A bought micrometer stage has to stand on a robot's slotted deck, and its screws don't match the slots. Make the adapter; 20 a year, dry bench.

Datum: the middle between two deck slots that run front to back at x ±20. Their M4 nuts take 5 mm of screw. The stage is 30 x 30, centred at x 2, y 0, and its underside must lie 12 mm above the deck. It is held from above by two M2 screws at x -8, y 10 and x 12, y -10, which reach about 3.5 mm below it. Its micrometer runs forward over x -19, with the barrel only 4.5 mm above the stage's underside and its knurled end lower still. The stage must slide along the slots for alignment. The robot's needle presses down on the stage with up to 4 N, and in a jam with 26 N.

One flat block of 6061, 52 x 50 x 12, does it; the thickness is the height asked for. It weighs about 80 g, so pockets to lighten it aren't worth the milling.

Four M4 holes sit at x ±20, over the slots, and y ±19, which puts them in front of and behind the 30 mm stage. The plate is slid into line and tightened before the stage goes on, because the micrometer then covers the front left screw. The counterbores are 5 deep: a 12 mm screw then has 7 mm in the plate and 5 in the nut, and its 4 mm head lies below the surface. A raised head would stand 4 mm high, right under the micrometer.

The stage's two M2 threads are blind, 5 mm deep, enough for 3.5 mm of screw. Even at 26 N the solid plate isn't stressed in any way that matters. It is milled in two set-ups.

The model, in CadQuery:

```python
"""Station plate."""

import cadquery as cq

PITCH = {2: 0.4, 2.5: 0.45, 3: 0.5, 4: 0.7, 5: 0.8}
CLEARANCE = {2: 2.4, 2.5: 2.9, 3: 3.4, 4: 4.5, 5: 5.5}
COUNTERBORE = {2: 4.2, 3: 6, 4: 8, 5: 9}

GRID = 20  # slotted profile, series 5: 6 slot, 4.2 core
STATION_W = 52
STATION_L = 50
STATION_T = 12
STATION_R = 1
STATION_SPAN = 38
STAGE_X = 2
STAGE_SPAN = 20
STAGE_BOLTS = [(s * STAGE_SPAN / 2, s * STAGE_SPAN / 2) for s in (-1, 1)]
THREAD_DEPTH = 5

plate = (
    cq.Workplane("XY")
    .box(STATION_W, STATION_L, STATION_T, centered=(True, True, False))
    .edges("|Z")
    .fillet(STATION_R)
)

# Counterbored M4 clearance holes
plate = (
    plate.faces(">Z")
    .workplane(origin=(0, 0, STATION_T))
    .rarray(2 * GRID, STATION_SPAN, 2, 2)
    .cboreHole(CLEARANCE[4], COUNTERBORE[4], 5)
)

# Blind M2 threads, with the core drilled three pitches deeper
plate = (
    plate.faces(">Z")
    .workplane(origin=(0, 0, STATION_T))
    .pushPoints([(STAGE_X + x, -y) for x, y in STAGE_BOLTS])
    .cboreHole(2 - PITCH[2], 2, THREAD_DEPTH, depth=THREAD_DEPTH + 3 * PITCH[2])
)

result = plate
```
